The controller of a pole-mounted switch draws 10 W from the 10 kV line through a small resin-cast transformer. Its coil is wound first, as a closed block. The magnetic core is then put in as two equal halves, and this part is one half.

- Coil: a passage of 39.2 × 50.2 mm, 90 mm long. A steel band 0.5 mm thick, which ties the halves together, shares the 39.2 mm.
- The coil builds up 35 mm from the core's leg. Its 10 kV layer is 70 mm long, centred.
- Keep at least 15 mm of resin between that layer and all of the core beyond its own leg.
- The 220 V winding has 600 turns at 50 Hz. The line may rise from 10 to 12 kV.
- The halves meet halfway along the coil, with as little air between them as possible.
- −25 to +40 °C, sealed in resin.
- 2,000 a year.

A closed ring could not be threaded into a finished coil, so the core is cut across both legs into two U-shaped halves that enter from either end. Grain-oriented strip is wound into a rounded rectangle, which keeps the flux along the grain all the way round. After bonding it is sawn in two and the cut faces are ground, because any air gap there would raise the magnetising current.

Each leg is 38 × 50 mm, which fills the coil's passage but for the band and a little play. About 95% of that section is steel and the rest is coating and bond, which leaves 0.0018 m². At 220 V the flux density is 220 / (4.44 × 50 × 600 × 0.0018 m²) = 0.92 T. At 12 kV it is 1.10 T, well short of saturation.

The two halves enclose a window of 54 × 114 mm. That leaves 54 − 35 = 19 mm of resin from the 10 kV layer to the far leg, and (114 − 70) / 2 = 22 mm at each end. The outer corners have a 42 mm radius, which is the 4 mm inner radius plus the strip's build-up, and the band lies smoothly round them.

The model, in CadQuery:

```python
"""Supply core. Half of a cut core; the two halves go into the finished coil from its ends."""

import cadquery as cq

VT_LEG, VT_STRIP, VT_WINDOW = 38, 50, (54, 114)


def grown(size, by):
    return (size[0] + 2 * by, size[1] + 2 * by, size[2] + by)


def half_block(width, length, radius):
    """The -Y half of a block with rounded corners."""
    return (
        cq.Workplane("XY")
        .box(width, length / 2, VT_STRIP)
        .translate((0, -length / 4, 0))
        .edges("|Z and <Y")
        .fillet(radius)
    )


window = (*VT_WINDOW, 4)
core = half_block(*grown(window, VT_LEG)).cut(half_block(*window))

result = core
```
